- Where a robot's wiring passes an aluminium plate, this part grips the leads and keeps them off the metal edges.
- Window: 7 × 6.5 mm, corners of 2.1 mm radius, the leads central in it. Round it the plate is from 2.5 to about 7 mm thick.
- Leads: three, each 2.2 mm across in soft insulation, lying together as a triangle. One piece in fifteen holds two of 1.6 mm instead, which are tied down nearby.
- The leads arrive with a board soldered to one end and a plug on the other, so they cannot be threaded through a closed hole. They reach the window through a slot from the plate's rim.
- The leads flex beyond the plate whenever a joint moves; they must not creep through it.
- Dry, 5 to 35 °C outside, warmer inside the robot.
- 150 a year.

Both ends of the leads are taken, so the part has to open. A 0.3 mm slit from the bore to one edge lets it be folded round the leads, and the window then holds it shut.

Silicone of Shore A 50 is soft enough for this and stands the warmth. The shape is the same through its thickness, so it is cut by laser from 4 mm sheet, with no mould for 150 a year. It is pressed in flush with the plate's face on the side where the leads flex. Where the plate is 7 mm thick, the last 3 mm of the window behind the part stay bare. The three leads leave the bore about 0.9 mm clear of the metal, and must be laid straight through those 3 mm before they bend away.

The outside is 7.5 × 7 mm, 0.5 mm over the window each way. That squeeze holds it in the plate and closes the bore on the leads. Three leads of 2.2 mm in a triangle fill a circle of 4.74 mm, so the bore is 4.8 mm before squeezing. The two thinner leads lie loose in it, so there it only guards them from the edges. The thinnest wall is 1.1 mm. The corners have a radius of 2.35 mm to follow the window's.

The model, in FreeCAD:

```python
"""Grommet."""

import FreeCAD as App
import Part
from FreeCAD import Vector

CUTTER_R = 2.1
WINDOW = (7, 6.5)
GROMMET_T, GROMMET_SQUEEZE, GROMMET_SLIT = 4, 0.5, 0.3
TRUNK_D = 4.8
bore = TRUNK_D

length = WINDOW[0] + GROMMET_SQUEEZE
width = WINDOW[1] + GROMMET_SQUEEZE

grommet = Part.makeBox(length, width, GROMMET_T, Vector(-length / 2, -width / 2, 0))
corners = [e for e in grommet.Edges if e.BoundBox.ZLength > GROMMET_T / 2]
grommet = grommet.makeFillet(CUTTER_R + GROMMET_SQUEEZE / 2, corners)

grommet = grommet.cut(Part.makeCylinder(bore / 2, GROMMET_T))
slit = Part.makeBox(WINDOW[0], GROMMET_SLIT, GROMMET_T, Vector(-WINDOW[0], -GROMMET_SLIT / 2, 0))
grommet = grommet.cut(slit).removeSplitter()

result = grommet
Part.show(result)
```
